At the rear of a vehicle's equipment cage, a gap between the deck and the lowest cross tube is to be closed. The gap is 470 mm wide between two steel posts and 48 mm high. The closing piece also carries two ultrasonic probes that look backward, 210 mm either side of the middle and 25 mm above the deck. Each has a 22 mm threaded barrel, a 30 mm head and a 27 mm hexagon nut behind. Cables up to 8 mm thick must be able to pass out along the deck near the middle. Nothing loads it except hands and knocks. 200 a year, for dry weather.

The piece is a flat plate that fills the opening, 470 x 48 mm, and is welded to both posts. Held only there, it spans the whole 470 mm: a hand's push of 100 N in the middle bows 1.5 mm of DC01 by about 5 mm, and a hard knock may leave it slightly bent. For a cover with no load to carry and nothing close behind its middle, that is stiff enough, and the sheet is thick enough for the probes' nuts to clamp. It is laser-cut in one pass, holes included.

The probes get 22.3 mm holes, the standard panel size for their barrels. At 210 mm from the middle, a probe's head keeps 10 mm from the post and 10 mm from the deck, so the nut behind can still be turned.

The lower edge is cut away 10 mm high over the middle 310 mm and slopes down to the deck at both ends. Cables can lie anywhere along it and leave without being threaded through a hole. The slit ends 24 mm short of the probe holes.

CAD program (CadQuery, mm):

```python
"""Sill plate, drawn lying flat: x = 0 is the middle, y = 0 the deck, and y points up."""

import cadquery as cq

SIDES = (1, -1)  # right, left
PANEL_HOLE = 22.3  # IEC 60947-5-1 mounting hole: lamps, probes, sockets and buttons
DECK_HALF = 250
DECK_Z = 472
CAGE = 15
CAGE_IN = DECK_HALF - CAGE
SILL_PLATE_H = 48
SKIN_T = 1.5
END_PROBE_X = 210
REAR_PROBE_Z = 497

slit = (  # cable slit
    cq.Workplane("XY")
    .polyline([(175, 0), (155, 10), (-155, 10), (-175, 0)])
    .close()
    .extrude(SKIN_T)
)

result = (
    cq.Workplane("XY")
    .box(2 * CAGE_IN, SILL_PLATE_H, SKIN_T, centered=(True, False, False))
    .cut(slit)
    .faces(">Z")
    .workplane(origin=(0, 0, 0))
    .pushPoints([(s * END_PROBE_X, REAR_PROBE_Z - DECK_Z) for s in SIDES])
    .hole(PANEL_HOLE)
)
```
